Sheet covers enclose the carriage and tower of a measuring machine, and some come off for service. A cleat is fixed for good inside one sheet and gives the removable sheet something to screw to, at a right angle.

- Both sheets: aluminium 5052, 1.5 mm thick, powder coated after the cleat is in.
- Screws: two M4 for each cleat, 140 mm apart, 11 mm from the inner face of the fixed sheet. They enter from outside, where nobody can reach a nut behind.
- Length available at the tightest place: 225 mm.
- Load: a panel of about 1 kg on four cleats, removed now and then.
- Nothing may show on the outside except the screws' heads.
- 240 a year.

A folded angle is the least that joins two sheets at 90°. I cut it from the covers' own 1.5 mm 5052-H32, which folds at a 1.5 mm radius and welds to them with no change of alloy. One flange is welded inside the fixed sheet, the other lies under the removable one.

Sheet of 1.5 mm holds only two turns of M4, too few for a panel that comes off repeatedly. So the free flange has two 5.4 mm holes for clinch nuts, which stay put when the screw is out.

Both flanges are 18 mm. The nut is 7.9 mm across and sits 11 mm from the corner, so it clears the bend by 4 mm and the edge by 3 mm. The length of 200 mm leaves 30 mm beyond each screw, which holds the panel's edge straight, and still fits the shortest place. The threads are masked when the cover is coated.

The part in build123d (millimetres):

```python
"""Tower cleat."""

from build123d import *

SKIN = 1.5
SKIN_R = 1.5
CLEAT = 18
CLEAT_L = 200
Z = Vector(0, 0, 1)
CUT = Mode.SUBTRACT
BOTH = (-1, 1)


def at(x, y, z, up=Z, along=None):
    """A place whose z points along up. A screw's seat has its origin under the head."""
    return Location(Plane((x, y, z), x_dir=along, z_dir=up))


def outline(*corners):
    """A sketch through corners (u, v) or (u, v, radius)."""
    area = sum(a[0] * b[1] - b[0] * a[1] for a, b in zip(corners, (*corners[1:], corners[0])))
    with BuildSketch() as sketch:
        Polygon(*[c[:2] for c in corners[::1 if area > 0 else -1]], align=None)
        for c in corners:
            if len(c) > 2 and c[2]:
                fillet(sketch.vertices().sort_by_distance((c[0], c[1], 0))[0], c[2])
    return sketch.sketch


def beside(line, gap):
    """The line that runs gap to the left of this one, and at each corner whether it turns left."""
    ways = [(Vector(*b[:2]) - Vector(*a[:2])).normalized() for a, b in zip(line, line[1:])]
    out = []
    for corner, a, b in zip(line, [ways[0], *ways], [*ways, ways[-1]]):
        p = Vector(*corner[:2]) + Z.cross(a + b) * (gap / (1 + a.dot(b)))
        out.append((p.X, p.Y, a.cross(b).Z))
    return out


def folded(line, t=SKIN, r=SKIN_R):
    """The section of a folded sheet that lies to the left of the line."""
    other = beside(line, t)
    radii = [(0, 0) if abs(turn) < 1e-9 else (r + t, r) if turn > 0 else (r, r + t) for _, _, turn in other]
    return outline(*[(*p, q[0]) for p, q in zip(line, radii)], *[(*p[:2], q[1]) for p, q in zip(other, radii)][::-1])


def prism(plane, sketch, start, end, mode=Mode.ADD, taper=0):
    """Extrudes a sketch between two offsets of a plane."""
    if end < start and taper:
        plane, sketch, start, end = Plane(plane.origin, plane.x_dir, -plane.z_dir), sketch.mirror(Plane.XZ), -start, -end
    return extrude(plane.offset(start) * sketch, amount=end - start, dir=plane.z_dir, taper=taper, mode=mode)


def along_x(sketch, start, end, mode=Mode.ADD, taper=0):
    return prism(Plane.YZ, sketch, start, end, mode, taper)


def round_bar(d, start, end, places=(Location(),), mode=Mode.ADD):
    with Locations(*[p * Pos(0, 0, (start + end) / 2) for p in places]):
        Cylinder(d / 2, abs(end - start), mode=mode)


def bore(d, start, end, places=(Location(),)):
    round_bar(d, start, end, places, CUT)


CLEAT_SCREWS = [at(70 * s, 11, SKIN) for s in BOTH]

with BuildPart() as cleat:
    along_x(folded([(CLEAT, 0), (0, 0), (0, -CLEAT)]), -CLEAT_L / 2, CLEAT_L / 2)
    bore(5.4, -SKIN, -2 * SKIN, CLEAT_SCREWS)  # for M4 clinch nuts

result = cleat.part
```
